Each leg of a small walking toy slides up and down on a fixed guide near its top. This piece is the guide's running surface and keeps the leg from coming off sideways.

- Pin: plain steel, 1.5 mm, one through the whole motor, with an end on each side. It stands 2.4 mm out of a flat round pad on one side, and 1.8 mm on the other, give or take 0.5 mm. The same piece should fit both ends.
- Leg: 0.5 mm steel with a slot 3.3 mm wide and 6.2 mm long. It needs 0.1 mm of play on each face and slides 2.7 mm, about 100 times a minute.
- The pad is 5.4 mm across; the toy's shell leaves 10 mm outside it.
- It goes on after the leg, by a straight push, and stays on for good.
- 100,000 a year.

A straight push and a permanent hold suggest a press fit, so this is a small acetal cap with a 1.46 mm bore on the 1.5 mm pin. Acetal also slides well against the steel leg, and moulding makes it in one piece without a separate washer.

The sleeve is 3.1 mm across, 0.2 mm less than the slot. It is 0.7 mm long: the leg's 0.5 mm plus 0.1 mm on each face. Pressed on until the sleeve meets the pad, it sets the leg's play by itself.

The head is 5.4 mm across and overlaps the slot by about 1 mm on each side, so the leg cannot slip over it.

The bore is 2.4 mm deep. On the long end the pin just reaches its floor as the sleeve lands. On the short end even the longest pin, 2.3 mm, stops before the floor, so the sleeve still seats. A floor of 0.8 mm closes the cap, which is 3.2 mm long in all.

CAD program (CadQuery, mm):

```python
"""Leg retainer. A cap on the guide pin, whose sleeve meets the case's pad. The first goes home on the pin's end; the second has room for the longest pin.
The leg's slot slides on the sleeve, behind the head."""

import cadquery as cq

SHAFT_D = 1.5
GUIDE_L = 16
LEG_PLAY = 0.1
TIGHT = 0.04  # the press fit: the bore is so much smaller than the pin
LENGTH_ROOM = 0.3  # in a blind seat, for the length tolerance of an ISO 2338 pin
LEAD_IN = 0.2
CASE_SIDE = 5.6
PAD_H = 0.3
LEG_T = 0.5
PAD_PLANE = CASE_SIDE + PAD_H
BORE_FLOOR = 0.8
SLEEVE_D, RETAINER_D = 3.1, 5.4
SLEEVE_L = LEG_T + 2 * LEG_PLAY
RETAINER_BORE = GUIDE_L / 2 - PAD_PLANE + LENGTH_ROOM


def bore(workplane, diameter, depth=None):
    """A hole with a lead-in at its mouth."""
    return workplane.cskHole(diameter, diameter + 2 * LEAD_IN, 90, depth)


retainer = (
    cq.Workplane("XY")
    .circle(SLEEVE_D / 2)
    .extrude(SLEEVE_L)
    .faces("<Z")
    .edges()
    .chamfer(LEAD_IN)
    .faces(">Z")
    .workplane()
    .circle(RETAINER_D / 2)
    .extrude(RETAINER_BORE + BORE_FLOOR - SLEEVE_L)
)
retainer = bore(retainer.faces("<Z").workplane(), SHAFT_D - TIGHT, RETAINER_BORE)

result = retainer
```
